A robot's dummy head is a light mask, about 0.3 kg, that pivots between two supports. Please design the support; the same piece must serve left and right.

Take the top of the bracket it stands on as z = 0 and the robot's middle as x = 0. The mask's side is at x = 102, and its M6 pivot knob passes through the support at z = 121.5. The bracket has an M5 thread at x = 92, directly below the pivot in side view. The bracket's top is 36 mm wide there, centred on x = 100.

The mask is tipped by hand and sometimes knocked, so allow 20 N sideways at the pivot. The lab is dry. Four a year are needed.

The pivot stands outside the mask and the thread lies under it, so an L-shaped strip with its foot turned inward reaches both. It is symmetrical fore and aft, so turning it round makes the other side.

I use 4 mm 5052-H32, which bends cold at an inside radius of 4 mm. The strip is 20 mm wide. A 20 N knock gives 20 × 121.5 = 2,430 N mm at the foot. Beside the foot's screw hole 14.5 mm of width is left, with a section modulus of 14.5 × 4² / 6 = 39 mm³. That is 63 MPa, well below yield.

The upright's top is rounded about the 6.6 mm pivot hole. The foot is 22 mm long, with its 5.5 mm hole 14 mm from the outer face. That hole's edge is only about 3 mm from the bend and would be pulled oval, so it is drilled after bending. The rest is laser-cut flat.

The model, in CadQuery:

```python
"""Mask stay. Origin under its outer face; the foot points to -x."""

import cadquery as cq

CLEAR = {2: 2.4, 2.5: 2.9, 3: 3.4, 4: 4.5, 5: 5.5, 6: 6.6}


class Small:
    """Flat strain wave gear, size 14, and its drum."""
    cover_top = 11.5


YAW_SHOULDER = -32.5
CAP_TOP = 412
TRUNK_SEAT = CAP_TOP - YAW_SHOULDER
YOKE_TOP = TRUNK_SEAT + Small.cover_top
YOKE_T = 29
BEAM_Z = YOKE_TOP - YOKE_T / 2
CARRIER_TOP = 23
PIVOT_Z = 586
STAY_T, STAY_W, STAY_FOOT, STAY_SCREW = 4, 20, 22, 14

STAY_H = PIVOT_Z - BEAM_Z - CARRIER_TOP

angle = (
    cq.Workplane("XZ")
    .moveTo(-STAY_FOOT, 0)
    .lineTo(-2 * STAY_T, 0)
    .tangentArcPoint((0, 2 * STAY_T), relative=False)
    .lineTo(0, STAY_H + STAY_W)
    .lineTo(-STAY_T, STAY_H + STAY_W)
    .lineTo(-STAY_T, 2 * STAY_T)
    .tangentArcPoint((-2 * STAY_T, STAY_T), relative=False)
    .lineTo(-STAY_FOOT, STAY_T)
    .close()
    .extrude(STAY_W / 2, both=True)
)
round_top = (
    cq.Workplane("YZ")
    .moveTo(-STAY_W / 2, 0)
    .lineTo(STAY_W / 2, 0)
    .lineTo(STAY_W / 2, STAY_H)
    .threePointArc((0, STAY_H + STAY_W / 2), (-STAY_W / 2, STAY_H))
    .close()
    .extrude(-STAY_FOOT)
)
pivot_hole = cq.Workplane("YZ").center(0, STAY_H).circle(CLEAR[6] / 2).extrude(-STAY_T)
foot_hole = cq.Workplane("XY").center(-STAY_SCREW, 0).circle(CLEAR[5] / 2).extrude(STAY_T)

stay = angle.intersect(round_top).cut(pivot_hole).cut(foot_hole)

result = stay
```
